At the centre of a fan's front guard, twelve wire spokes end and a round plastic badge covers them. This part ties the spokes together from behind and holds the badge.

Datum: the fan's axis and the rear side of the spokes.

- Spokes: 2.8 mm steel wire, evenly spaced, their inner ends 38 mm from the axis.
- Badge: 95 mm across; it must hide this part from the front. Three 5 mm posts reach back to the datum on a 50 mm circle, at 90°, 210° and 330°, each for a 2.2 mm tapping screw with a 4.2 mm head.
- The spinning nut of the impeller is 11 mm behind the datum.
- A hand may lean on the centre with 40 N.
- Yearly need 30,000; damp wiping, no rust.

Spokes of steel wire join fastest by resistance welding, so this is a flat steel disc, stamped from DC01 and powder coated after welding.

At 90 mm across it runs 7 mm under each spoke's end, enough for a weld, and stays 2.5 mm inside the badge's edge all round, so it can't be seen from the front. Leaning on the centre with 40 N puts about 3.3 N on each of the twelve spokes; bending adds to this at the welds, which are to be tested.

The sheet is 0.8 mm thick. With the 1.8 mm screw heads behind it, more than 8 mm remains to the spinning nut.

Three 2.8 mm holes match the badge's posts. They give the 2.2 mm screws 0.3 mm of play all round, which takes up small errors between plate and moulding, and the 4.2 mm heads still cover them.

The part in CadQuery (millimetres):

```python
"""Disc plate. z runs forward from its rear face; the rear side of the spokes lies at z = 0.8."""

import cadquery as cq

DISC_PCD, DISC_PLATE_D, DISC_PLATE_T, DISC_HOLE = 50, 90, 0.8, 2.8

result = (
    cq.Workplane("XY")
    .circle(DISC_PLATE_D / 2)
    .extrude(DISC_PLATE_T)
    .faces(">Z")
    .workplane(origin=(0, 0, DISC_PLATE_T))
    .polarArray(DISC_PCD / 2, 90, 360, 3)
    .hole(DISC_HOLE)
)
```
